Grinding dust and coolant mist reach the open ends of a gripper's jaw channel. Each end needs a cover that lets the jaw slide through, 800 covers a year in all. Positions are from the jaw's centre line, on the body's flat end face.
- Jaw: 37.9 wide, 31.92 high, sliding outward 12.5 mm.
- M2.5 threads in the body on 46 x 23 mm, centred 0.5 mm above the jaw's centre line.
- A felt frame, 42 x 36 mm and 2 mm thick, lies in a rebate 1.6 mm deep. The cover must press it home.
- The gripper's top is 21.5 mm above the centre line, and its flat end face is 57 mm wide.
- Closed, a finger up to 40 mm wide comes to 3 mm from the end face.
- The cover comes off over the jaw for felt changes.

The cover works as a scraper and a clamp, so it is a flat frame, laser cut from 1.2 mm stainless 304 and tumbled. The sheet resists coolant, and it leaves 1.8 mm to a closed finger.

The window is 38.4 x 32.4 mm. Centred, it stands about 0.25 mm off the jaw: close enough to knock off chips, without touching. The screw holes are 2.9 mm for M2.5 threads, which gives the play to centre it round the jaw before tightening.

Outside it measures 53.5 x 42 mm and ends flush with the gripper's top. The frame reaches past the felt's outer edge on all four sides and squeezes it from 2 to 1.6 mm. The side bars are 7.5 mm wide and leave 2.3 mm of metal beside each hole. With 5 mm screw heads on a 46 mm pitch, a 40 mm finger passes between them.

The part in CadQuery (millimetres):

```python
"""Shield. Its origin is the middle of its outline, 0.5 mm above the jaw's centre line; y points to the gripper's top."""

import cadquery as cq

BODY_H, PLATE_T = 111.5, 5.5
TOP_Z = BODY_H + PLATE_T
CHANNEL_W, CHANNEL_H = 38, 32
JAW_Z = BODY_H - CHANNEL_H / 2
SHIELD_W, SHIELD_H, SHIELD_T, SHIELD_R = 53.5, 42, 1.2, 0.5
SHIELD_Z = TOP_Z - SHIELD_H / 2
SHIELD_GAP, SHIELD_HOLE, SHIELD_PITCH = 0.2, 2.9, (46, 23)


def grid(across, along, centre=(0, 0)):
    """The four corners of a hole pattern."""
    return [(centre[0] + i * across / 2, centre[1] + j * along / 2) for i, j in ((-1, -1), (1, -1), (1, 1), (-1, 1))]


shield = (
    cq.Workplane("XY")
    .box(SHIELD_W, SHIELD_H, SHIELD_T, centered=(True, True, False))
    .edges("|Z")
    .fillet(SHIELD_R)
    .faces(">Z")
    .workplane(origin=(0, 0, 0))
    .moveTo(0, JAW_Z - SHIELD_Z)
    .rect(CHANNEL_W + 2 * SHIELD_GAP, CHANNEL_H + 2 * SHIELD_GAP)
    .cutThruAll()
    .faces(">Z")
    .workplane(origin=(0, 0, 0))
    .pushPoints(grid(*SHIELD_PITCH))
    .hole(SHIELD_HOLE)
)

result = shield
```
